The landing gear of a spraying drone has four legs of 12 mm tube, tied in pairs by cross tubes of 12 mm. Each joint is a shell in two halves, and this is one of them. Datum: where the two tube axes cross; x inward along the cross tube; the parting plane holds both axes.

- The leg, going up, stands at 80.3° to x. It is bent above and below, so nothing can be slid along it.
- The cross tube's end is 10 mm from the leg's axis.
- M3 bolts square to the parting: two through the leg, 9 mm above and below the crossing, and one through the cross tube at x = 21. Either bolt heads (5.7 mm round) or nuts (5.5 mm flats) may come on this side, 16 mm apart across both halves.
- Pull along the cross tube on landing: allow 30 N.
- Mud, spray, knocks.
- 960 a year.

The bent leg forces a split joint, and the odd angle of 80.3° makes milling awkward. Printed in PA12 powder, the angle costs nothing and the part needs no tool.

The half covers 34 mm of the leg under a 19 mm shell and reaches 30 mm along the cross tube under an 18 mm one, which leaves walls of 3.5 and 3 mm. It stops 0.4 mm short of the parting plane, so the bolts grip the tubes before the halves meet.

The bolts also pass through the tubes, so the 30 N is held by their shanks and not by friction alone. No bolt joins one tube to the other: between them the pull runs through the PA12. There the cross tube's bolt bears on 2 mm of floor in each half, 30 / (2 × 2 × 3) = 2.5 MPa, against a strength of some 45 MPa. A boss of 9.5 mm surrounds each bolt. The hexagonal pockets, 5.8 mm across flats and 2 mm deep, have their floor 8 mm from the parting. They take a round head or keep a nut from turning, so the bolts can go in from either side.

The part in OpenSCAD (millimetres):

```openscad
// Tee half left.

$fn = 96;

M3_CLEAR = 3.4;
LEG_D = 12;
LEG_LEAN = 10;
LEG_SPLAY = 13;
TEE_D = 19;
TEE_L = 34;
TEE_BRANCH_D = 18;
TEE_BRANCH_L = 30;
TEE_GAP = 0.4;
TEE_BOLT_Z = 9;
TEE_BOLT_OUT = 21;
TEE_SEAT = 8;
TEE_BOSS_D = 9.5;
NUT_POCKET_AF = 5.8;
NUT_POCKET_H = 2;
eps = 0.01;

function polar(radius, angle) = [radius * cos(angle), radius * sin(angle)];

TEE_ANGLE = acos(cos(LEG_SPLAY) * sin(LEG_LEAN));
TEE_BOLTS = [polar(TEE_BOLT_Z, TEE_ANGLE), polar(-TEE_BOLT_Z, TEE_ANGLE), [TEE_BOLT_OUT, 0]];
side = -1;

module along_leg() {
    rotate([0, 90, TEE_ANGLE]) children();
}

module along_x() {
    rotate([0, 90, 0]) children();
}

module at_bolts() {
    for (p = TEE_BOLTS) translate(p) children();
}

module body() {
    along_leg() cylinder(d = TEE_D, h = TEE_L, center = true);
    along_x() cylinder(d = TEE_BRANCH_D, h = TEE_BRANCH_L);
    at_bolts() cylinder(d = TEE_BOSS_D, h = 2 * (TEE_SEAT + NUT_POCKET_H), center = true);
}

module bores() {
    along_leg() cylinder(d = LEG_D, h = TEE_L + 2, center = true);
    along_x() cylinder(d = LEG_D, h = TEE_BRANCH_L + 1);
    at_bolts() cylinder(d = M3_CLEAR, h = 2 * (TEE_SEAT + NUT_POCKET_H) + 2, center = true);
}

// pockets for the nuts or the heads
module pockets() {
    at_bolts()
        translate([0, 0, side * (TEE_SEAT + (NUT_POCKET_H + eps) / 2)])
            cylinder(r = NUT_POCKET_AF / 2 / cos(30), h = NUT_POCKET_H + eps, center = true, $fn = 6);
}

intersection() {
    difference() {
        body();
        bores();
        pockets();
    }
    // the half beyond the gap
    translate([0, 0, side * (TEE_GAP + TEE_L)])
        cube(2 * TEE_L, center = true);
}
```
